The left hand of our toy robot is a gold fist in two halves. You have the outward half, 100,000 a year. Datum: the wrist's vertical axis and the forearm's end face. The halves meet on the plane through that axis, fore and aft.

- The forearm is in two halves too, which close round the hand's neck. Its end has a 9.3 mm bore, 2.6 long. A 9 × 1.5 rubber ring lies on top of it, to be squeezed by 0.25. The hand turns 90° each way; your half meets a rib whose face is 2.4 behind the axis, from 2.8 outward and 6 to 7.9 up.
- The thumb turns on a vertical 4 mm peg, 12.6 ahead, with its shoulder 12 down. Under its bearing are a 4 × 1 ring and a 5.8 head, whose top is 17.1 down. It opens 45° and must stop against you, 3.25 outward of its axis.
- The inner half takes a 4.4 boss and a 2.3 screw, 7 back and 7.2 down.

Friction is about 20 N mm at the wrist.

Both pivots must be trapped without extra parts, so the forearm's halves close round the wrist's neck, and the hand's halves round the thumb's peg. My half is injection-moulded ABS, sprayed gold. Its walls are 1.8 mm, but up to 2.8 mm along the edge of the raised plate on the back of the hand, 1.3 mm close round the screw's boss and 0.9 mm in front of the thumb's head.

On top it carries half of an 8.8 mm neck, with 0.25 mm of play all round in the forearm. The half-flange above it is 12.4 mm across and its underside lies 3.85 mm up. That leaves 1.25 mm for the 1.5 mm ring. Half a lug on the flange reaches 2.4 mm sideways and meets the forearm's rib after 90°.

Two ribs across the front form half of the thumb's bearing, bored 4.15 mm, with room below for ring and head. The thumb's recess ends 3.27 mm outward, on the front wall's edge and two more ribs, which stop it at 45°.

Three tapered grooves at 8 mm pitch make four fingers, with ridges behind them to keep the wall. The screw's boss is on my side, so the head stays toward the body.

Thick places would leave sink marks in the gold face, where a 1.8 mm wall bears ribs of about 1 mm. A solid rib for the thumb's bearing would be 4.1 mm thick, a solid block behind the thumb's stop up to 3 mm and a solid foot of the screw's boss 4.7 mm. So bearing and stop are broken up from the seam into ribs of 0.8 to 1.1 mm, 2.2 to 2.6 mm apart, with one at either end of the bearing. The hollow goes 1 mm deeper behind the raised plate, where the wall would be 2.8 mm; it starts 1.6 mm inside the plate's edge, so that the wall stays 1.8 mm at the step. The screw's hole runs on to 1.8 mm from the gold face, and the wall is thinned by 0.5 mm close round the boss, to 1.3 mm, or 2.3 mm under the plate's edge. The boss's own wall is still 1.6 mm at its foot, as it must hold the screw, so a faint mark remains possible there.

The model, in build123d:

```python
"""Left fist outer. Measured from the shoulder's centre: +x is outward, -y ahead, +z up the arm.
The brief's datum, wrist axis and forearm's end face, lies at x = 0, y = -1, z = -91.2."""

import functools
import math
from build123d import *

WALL = 1.8  # of all shells
LEAN = math.tan(math.radians(1.5))  # draft of sculpted faces
TAPER = math.tan(math.radians(0.75))  # draft of bosses, ribs and bores
PILOT_D = 1.8
PILOT_L = 7
CLEAR_D = 2.6
BOSS_D = 4.4
WELL_D, WELL_WALL, WELL_FLOOR = 4.8, 1.1, 1.6  # the tube down which a shell screw goes
SPIGOT = 0.8  # how far a boss enters its well's floor
FIT = 0.1  # play of a located moulding, each side
WRIST = (-1, -91)
SQUEEZE = 0.25  # of the wrist's friction ring
WRIST_D, WRIST_FACE, WRIST_SEAT, WRIST_RING, WRIST_FLANGE_D, WRIST_FLANGE_T = 8.8, -91.2, -88.6, (9, 1.5), 12.4, 1.6  # O-ring 9 x 1.5
WRIST_LUG = 2.4
FIST = {
    "outer": (
        (-115, -14.6, -14.2, 4, -11.6, 7.6, 10.8, 7.6, 12.8),
        (-111.6, -17.6, -17.1, 5, -13.5, 11, 12.4, 11, 14.8),
        (-104.4, -17.8, -17.3, 4.5, -13.5, 11.4, 12.4, 11.4, 14.8),
        (-98, -17.2, -16.7, 4, -12.6, 10.6, 11.4, 10.6, 13.9),
        (-91.6, -14.4, -14.1, 4, -10, 9, 9, 9, 12),
    ),
    "inner": (  # the curled fingers stand out from a hollow palm
        (-115, -14.6, -14.3, 7, -13.2, 9.2, 11.4, 9.2, 12.8),
        (-111.6, -17.6, -17.2, 10.6, -15.6, 12.6, 13.2, 12.6, 14.8),
        (-104.4, -17.8, -17.4, 10.8, -15.8, 12.6, 13.2, 12.6, 14.8),
        (-101.8, -17.6, -17.2, 6, -15.6, 7.2, 12.8, 7.2, 14.4),
        (-98, -17.2, -16.8, 5.6, -15, 6.8, 12.2, 6.8, 13.9),
        (-91.6, -14.4, -14.1, 5, -10, 8.8, 10, 8.8, 12),
    ),
}
FIST_BOWS = (0, 0, 0.01, 0)
FIST_SCREW = (6, -98.4)
FIST_PILOT = 10.8  # its hole runs on to 1.8 from the gold face, against a sink mark
BOSS_THIN = 0.5  # and the wall is thinner by this close round its boss
FINGERS, FINGER_PITCH, FINGERS_Y, FINGER_FLANK = 4, 8, -1.5, 0.62  # the slope of the grooves between them
FINGER_ROOT = {"inner": (9.6, -100), "outer": (9.2, -107.6)}  # the floor of the grooves on either side, and how far up they run
KNUCKLE_ROOT = -112.6  # and underneath
KNUCKLE_PLATE = [(-11.6, -106.4), (10.6, -106.4), (10.6, -103), (7, -95), (-8, -95), (-11.6, -103)]
KNUCKLE_T = 1  # how far it is raised
THUMB_AXIS = (0, -13.6)
THUMB_SEAT = -103.2
THUMB_EYE, THUMB_RING = THUMB_SEAT - 4.3, (4, 1)  # the eye's lower face; O-ring 4 x 1
THUMB_HEAD = THUMB_EYE - 0.8 * THUMB_RING[1]  # squeezes the ring by a fifth
THUMB_BACK = -11
THUMB_PEG_D = 4
THUMB_STOP = 3.25
THUMB_RIB = 0.8  # thickness at the tip of the ribs that carry the thumb's eye and back its stop
THUMB_RIBS = ((THUMB_EYE + 0.05, 3.8), (THUMB_SEAT - THUMB_RIB, 3.8), (THUMB_SEAT + 2.4, 0), (THUMB_SEAT + 5.6, 0))  # underside of each, and its reach behind the thumb's axis
ACROSS = {  # where (station, v, w) lie in a piece
    "limb": lambda s, v, w: (w, v, s),
    "foot": lambda s, v, w: (w, s, v),
    "front": lambda s, v, w: (v, -w, s),
    "pod": lambda s, v, w: (v, -w, s),
    "ridge": lambda s, v, w: (s, -w, v),
}


def corners(row, symmetric):
    """The outline of a row as (v, w). A row reads: station, rim, v, w, v, w, ..., rim; a symmetric one ends with the height at v = 0."""
    points = [(row[1], 0), *zip(row[2:-1:2], row[3:-1:2])]
    if symmetric:
        return [*((-v, w) for v, w in points), (0, row[-1]), *points[::-1]]
    return [*points, (row[-1], 0)]


@functools.cache
def slopes(rows, k, ruled):
    """The slope of each size at both ends of the stretch that follows row k."""
    def rate(i, j):
        i = min(max(i, 0), len(rows) - 2)
        return (rows[i + 1][j] - rows[i][j]) / (rows[i + 1][0] - rows[i][0])

    def slope(i, j):
        p, q = rate(i - 1, j), rate(i, j)
        return rate(k, j) if ruled else 2 * p * q / (p + q) if p * q > 0 else 0

    return [(slope(k, j), slope(k + 1, j)) for j in range(1, len(rows[0]))]


def between(rows, s, ruled):
    """The row at station s, on curves through the given rows that never overshoot them."""
    s = min(max(s, rows[0][0]), rows[-1][0])
    k = max(i for i in range(len(rows) - 1) if rows[i][0] <= s)
    h = rows[k + 1][0] - rows[k][0]
    t = (s - rows[k][0]) / h
    a, b, c, d = (1 + 2 * t) * (1 - t) ** 2, t * (1 - t) ** 2 * h, t * t * (3 - 2 * t), t * t * (t - 1) * h
    return [s, *(a * p + b * m + c * q + d * n for p, q, (m, n) in zip(rows[k][1:], rows[k + 1][1:], slopes(rows, k, ruled)))]


def handles(p, q, bow):
    """Bezier handles of the side from p to q: a number bows it by that share of its length, "o" is a quarter ellipse, "O" a fuller one, "h" ends level, "v" starts upright."""
    low, high = sorted((p, q), key=lambda point: point[1])
    if bow in ("o", "O"):
        full = 0.55 if bow == "o" else 0.8
        return [(a + full * (low[0] - a), b + full * (high[1] - b)) for a, b in (p, q)]
    if bow == "h":
        return [((p[0] + q[0]) / 2, high[1])]
    if bow == "v":
        return [(low[0], (p[1] + q[1]) / 2)]
    v = (p[0] + q[0]) / 2 - 2 * bow * (q[1] - p[1])
    return [(min(max(v, p[0]), q[0]), (p[1] + q[1]) / 2 + 2 * bow * (q[0] - p[0]))] if bow else []


@functools.cache
def body(rows, bows, across, wall=0.0, ruled=False):
    """Half a sculpted body with its draft; with a wall, the room inside it (a negative wall grows it). It reaches a little past its seam."""
    symmetric = across == "front"
    bows = bows + bows[::-1] if symmetric else bows
    first, last = rows[0][0], rows[-1][0]

    @functools.cache
    def extents(s):
        points = corners(between(rows, s, ruled), symmetric)
        return -points[0][0], points[-1][0], max(w for _, w in points)

    def walled(s):
        reach = [(u, abs(wall) * math.cos(a)) for a in (k * math.pi / 24 for k in range(-12, 13)) if first - 1e-6 <= (u := s + wall * math.sin(a)) <= last + 1e-6]
        return [min(e - d for e, d in side) if wall > 0 else max(e + d for e, d in side) for side in zip(*([(e, d) for e in extents(u)] for u, d in reach))]

    inset = wall if wall > 0 else 0.8 * wall
    fine = [(s, *walled(s)) for s in (first + inset + (last - first - 2 * inset) * k / 160 for k in range(161))]
    fine = [(s, a, b, c) for s, a, b, c in fine if a + b > 1.5 and c > 0.8]
    run = [0]
    for a, b in zip(fine, fine[1:]):
        run.append(run[-1] + math.hypot(b[0] - a[0], max(abs(v - u) for u, v in zip(a[1:], b[1:]))))
    count = min(max(round(run[-1] / 4), 9), 26)
    stations = [fine[min(range(len(run)), key=lambda i: abs(run[i] - run[-1] * k / count))][0] for k in range(count + 1)]
    if ruled:
        stations = [fine[0][0], *(row[0] for row in rows if fine[0][0] + 0.5 < row[0] < fine[-1][0] - 0.5), fine[-1][0]]
    sections, middle, under = [], (first + last) / 2, 0.3 + 0.1 * (wall + 4)
    for s in stations:
        points, (a0, b0, c0), (a, b, c) = corners(between(rows, s, ruled), symmetric), extents(s), walled(s)
        steep = min(math.hypot(1, max(abs(u - v) for u, v in zip(extents(s - 1)[:2], extents(s + 1)[:2])) / 2), 2.5)

        def spot(v, w):
            w = w * c / c0 if w > 0 else -under
            lean = min(steep * LEAN, 0.3 * (a + b) / c) * w
            v = -a + lean + (v + a0) / (a0 + b0) * (a + b - 2 * lean)
            return ACROSS[across](s - (s - middle) * 2 * LEAN * w / (last - first), v, w)

        sides = [[spot(*point) for point in (p, *handles(p, q, bow), q)] for p, q, bow in zip(points, points[1:], bows)]
        sections.append(Wire([*(Edge.make_bezier(*side) for side in sides), Edge.make_bezier(sides[-1][-1], sides[0][0])]))
    return Solid.make_loft(sections, ruled)


def beyond(across, level=0.0):
    """All that lies on the far side of the seam, or of a level above it."""
    a, b = Vector(ACROSS[across](-400, -400, level)), Vector(ACROSS[across](400, 400, -100))
    return Solid.make_box(*(abs(v) for v in b - a), Plane([min(u, v) for u, v in zip(a, b)]))


def block(x, y, z):
    """A box from (low, high) pairs."""
    return Solid.make_box(*(abs(b - a) for a, b in (x, y, z)), Plane((min(x), min(y), min(z))))


def spot_on(axis, at, level):
    """The point at a level along "x" or "y"; at is (y, z) or (x, z)."""
    return Vector(level, *at) if axis == "x" else Vector(at[0], level, at[1])


def inset_by(outline, distance):
    """A polygon moved inward."""
    area = sum(p[0] * q[1] - q[0] * p[1] for p, q in zip(outline, [*outline[1:], outline[0]]))
    moved = []
    for o, p, q in zip([outline[-1], *outline], outline, [*outline[1:], outline[0]]):
        m, n = (Vector(a[1] - b[1], b[0] - a[0]).normalized() for a, b in ((o, p), (p, q)))
        step = (m + n) * (math.copysign(1, area) * distance / (1 + m.dot(n)))
        moved.append((p[0] + step.X, p[1] + step.Y))
    return moved


def prism(axis, outline, start, end, draft=0.0):
    """A polygon drawn from start to end along "x" or "y", narrowing by draft (a slope)."""
    ends = (outline, start), (inset_by(outline, draft * abs(end - start)), end)
    wires = [Wire.make_polygon([spot_on(axis, p, level) for p in points]) for points, level in ends]
    if not draft:
        return Solid.extrude(Face(wires[0]), spot_on(axis, (0, 0), end - start))
    with BuildPart() as drawn:
        near, far = ([spot_on(axis, p, level) for p in points] for points, level in ends)
        walls = [Face(Wire.make_polygon([near[k - 1], near[k], far[k], far[k - 1]])) for k in range(len(near))]
        add(Solid(Shell([*walls, *map(Face, wires)])).fix())
    return drawn.part.solid()


def outlined(outline, place):
    """A closed wire; a corner given as (u, v, "arc") is the middle of an arc between its neighbours."""
    points, edges = [place(*p[:2]) for p in outline], []
    for k, p in enumerate(outline):
        after = (k + 1) % len(outline)
        if len(p) == 3:
            edges.append(Edge.make_three_point_arc(points[k - 1], points[k], points[after]))
        elif len(outline[after]) == 2:
            edges.append(Edge.make_line(points[k], points[after]))
    return Wire(edges)


def spread(outline, distance):
    """An outline with arcs, moved outward."""
    return [(*p, *old[2:]) for p, old in zip(inset_by(outline, -distance), outline)]


def rounded(axis, outline, start, end, draft=0.0):
    """An outline with arcs, drawn from start to end, straight or narrowing by its draft."""
    near = outlined(outline, lambda *p: spot_on(axis, p, start))
    if draft:
        return Solid.make_loft([near, outlined(spread(outline, -draft * abs(end - start)), lambda *p: spot_on(axis, p, end))], ruled=True)
    return Solid.extrude(Face(near), spot_on(axis, (0, 0), end - start))


def turned(axis, at, profile):
    """A round solid about "x", "y" or "z" through at; the profile is (diameter, level), and (diameter, level, "arc") is the middle of an arc."""
    place = (lambda d, level: Vector(*polar(at, d / 2, 135), level)) if axis == "z" else (lambda d, level: spot_on(axis, (at[0] + d / 2, at[1]), level))
    outline = [*([(0, profile[0][1])] if profile[0][0] else []), *profile, *([(0, profile[-1][1])] if profile[-1][0] else [])]
    return Solid.revolve(Face(outlined(outline, place)), 360, Axis(place(0, 0), place(0, 1) - place(0, 0)))


def rod(axis, at, start, end, d):
    return turned(axis, at, [(d, start), (d, end)])


def post(axis, at, tip, root, d):
    """A drafted post, or the pin that cores a hole: d at its tip, wider toward its root."""
    return turned(axis, at, [(d, tip), (d + 2 * TAPER * abs(root - tip), root)])


def box(u, v):
    """The outline of a rectangle, from (low, high) pairs."""
    return [(u[0], v[0]), (u[1], v[0]), (u[1], v[1]), (u[0], v[1])]


def rib(axis, u, v, tip, root):
    """A drafted rib or pocket, whose size is given at its tip."""
    return prism(axis, box(sorted(u), sorted(v)), tip, root, -TAPER)


def gem(*points):
    """The faceted solid round some points."""
    with BuildPart() as cut_stone:
        ConvexPolyhedron(points)
    return cut_stone.part.solid()


def common(shape, tool):
    return Compound(shape.intersect(tool).solids())


def panel(grown, axis, *outlines):
    """Raised armour: what of a grown body lies within outlines, seen along the mould's pull."""
    start, end = (-3, 60) if axis == "x" else (3, -60)
    return common(grown, Compound([rounded(axis, outline, start, end) for outline in outlines]))


def hollow(rooms, keep=(), lipped=None):
    """Cores the shell that is being built: takes out its rooms, but leaves the bosses, tubes and ribs in them standing. Inside a lip they end at the seam."""
    if lipped:
        keep = [part.cut(beyond(lipped)) for part in keep]
    room = rooms[0].fuse(*rooms[1:]) if rooms[1:] else rooms[0]
    add(room.cut(*keep) if keep else room, mode=Mode.SUBTRACT)


def pilot(axis, at, face, way, deep=PILOT_L):
    """The pilot hole of a tapping screw, with its lead-in, from a face into a boss that lies that way."""
    return turned(axis, at, [(PILOT_D + 0.6, face - way), (PILOT_D + 0.6, face), (PILOT_D, face + 0.4 * way), (PILOT_D - 2 * TAPER * deep, face + deep * way)])


def boss(axis, at, way, seam=0.0):
    """A shell screw's boss: it stands on the wall that lies that way, and its end enters the other half's well."""
    return post(axis, at, seam - SPIGOT * way, seam + 45 * way, BOSS_D)


def well_tube(axis, at, way, seam=0.0):
    return post(axis, at, seam, seam + 45 * way, WELL_D + 2 * WELL_WALL)


def well(axis, at, way, seam=0.0, grow=0.0):
    """What is hollow in a well: the seat for the boss, the screw's hole and the way in for its head."""
    floor = seam + (SPIGOT + WELL_FLOOR) * way
    head = [(WELL_D + grow, floor - grow * way), (WELL_D + grow + 2 * TAPER * 45, floor + 45 * way)]
    seat = [
        (BOSS_D + 2 * FIT + 0.3, seam - way),
        (BOSS_D + 2 * FIT + 0.3, seam),
        (BOSS_D + 2 * FIT, seam + 0.3 * way),
        (BOSS_D + 2 * FIT, seam + SPIGOT * way),
        (CLEAR_D, seam + SPIGOT * way),
        (CLEAR_D, floor),
    ]
    return turned(axis, at, head if grow else seat + head)


def shell_screws(axis, spots, way, wells, seam=0.0):
    """For one half of a screwed pair: what stands in its room, what stands out past its seam, and the holes."""
    if wells:
        return [well_tube(axis, at, way, seam - 2 * way) for at in spots], [], [well(axis, at, way, seam) for at in spots]
    tips = [post(axis, at, seam - SPIGOT * way, seam + way, BOSS_D) for at in spots]
    return [boss(axis, at, way, seam - 2 * way) for at in spots], tips, [pilot(axis, at, seam - SPIGOT * way, way) for at in spots]


def polar(centre, radius, degrees):
    return centre[0] + radius * math.cos(math.radians(degrees)), centre[1] + radius * math.sin(math.radians(degrees))


WRIST_FLANGE = WRIST_SEAT + WRIST_RING[1] - SQUEEZE


def fist(side, wall=0.0):
    return body(FIST[side], FIST_BOWS, "limb", wall, True)


def back_room(wall):
    """The room inside the outer half's wall. It goes deeper behind the raised plate, so far inside its edge that the step keeps the wall."""
    edge = math.sqrt(wall ** 2 - (wall - KNUCKLE_T) ** 2)
    pocket = prism("x", inset_by(KNUCKLE_PLATE, edge), 6, 20, TAPER)
    return fist("outer", wall).fuse(common(fist("outer", wall - KNUCKLE_T), pocket))


def thumb_recess(side, grow=0.0):
    """The corner of the fist in which the thumb lies; its end wall is the thumb's stop."""
    outline = box((-25, THUMB_BACK + 0.03 + grow), (THUMB_SEAT - 0.04 - grow, -85))
    return prism("x", inset_by(outline, TAPER), -1, 20, -TAPER) if side == "inner" else prism("x", outline, -1, THUMB_STOP + 0.02 + grow)


def fist_bores(grow=0.0):
    """The hollow of the wrist peg, and the thumb's eye with the room for its friction ring."""
    eye, groove = THUMB_PEG_D + 0.15 + 2 * grow, THUMB_PEG_D + 2.4 + 2 * grow
    return [
        rod("z", (0, WRIST[0]), -94.6, WRIST_FLANGE + WRIST_FLANGE_T + 0.1, WRIST_D - 3.6 + 2 * grow),
        turned("z", THUMB_AXIS, [(eye, THUMB_SEAT + 1), (eye, THUMB_EYE + grow), (groove, THUMB_EYE + grow), (groove, THUMB_HEAD - 1.6 - grow)]),
    ]


def finger_grooves(side, wall=0.0):
    """The grooves between the fingers, down the side and round underneath; with a wall, the ridges behind them."""
    (floor, top), deep, grooves = FINGER_ROOT[side], 6, []
    floor, under, top, half = floor - wall, KNUCKLE_ROOT + wall, top + wall, 0.25 + wall / 2
    for y in (FINGERS_Y + FINGER_PITCH * (k - FINGERS / 2) for k in range(1, FINGERS)):
        flanks = [(y + way * (half + FINGER_FLANK * out), out) for way in (1, -1) for out in (0, deep - wall)]
        grooves.append(gem(*((floor + out, v, z) for v, out in flanks for z in (top + out / 2, -118))))
        grooves.append(gem(*((x, v, under + LEAN * x - out) for v, out in flanks for x in (-2, floor + deep))))
    return grooves


@functools.cache
def fist_half(side):
    """One shell of a fist, lying toward +x, with its half of the wrist peg."""
    inner = side == "inner"
    keep, tips, holes = shell_screws("x", [FIST_SCREW], 1, inner)
    if inner:
        keep.append(rib("x", (-20, THUMB_AXIS[1] + 3.8), (THUMB_EYE + 0.05, THUMB_SEAT - 0.2), -2, 15))  # carries the thumb's eye
        keep.append(thumb_recess(side, WALL - 0.4))
        rooms = [fist(side, WALL)]
    else:
        keep += [rib("x", (-20, THUMB_AXIS[1] + reach), (low, low + THUMB_RIB), -2, 15) for low, reach in THUMB_RIBS]
        holes = [pilot("x", FIST_SCREW, -SPIGOT, 1, FIST_PILOT)]
        rooms = [back_room(WALL), common(post("x", FIST_SCREW, 12, 7, BOSS_D + 2.4), back_room(WALL - BOSS_THIN))]
    keep += finger_grooves(side, WALL - 0.2)
    top = WRIST_FLANGE + WRIST_FLANGE_T
    with BuildPart() as shell:
        add(fist(side))
        if not inner:
            add(panel(fist(side, -KNUCKLE_T), "x", KNUCKLE_PLATE))
        for groove in finger_grooves(side):
            add(groove, mode=Mode.SUBTRACT)
        add(turned("z", (0, WRIST[0]), [
            (WRIST_FLANGE_D, WRIST_FACE - 1),
            (WRIST_FLANGE_D, WRIST_FACE),
            (WRIST_D, WRIST_FACE),
            (WRIST_D, WRIST_FLANGE),
            (WRIST_FLANGE_D, WRIST_FLANGE),
            (WRIST_FLANGE_D - 0.6, top),
        ]))
        add(block((-1, WRIST_LUG), (WRIST[0] - 5.3, WRIST[0] - 2.7), (top - 0.5, top + 2.5)))
        add(beyond("limb"), mode=Mode.SUBTRACT)
        hollow(rooms, keep)
        add(thumb_recess(side), mode=Mode.SUBTRACT)
        if tips:
            add(tips)
        add([*holes, *fist_bores()], mode=Mode.SUBTRACT)
    return shell.part


result = fist_half('outer')
```
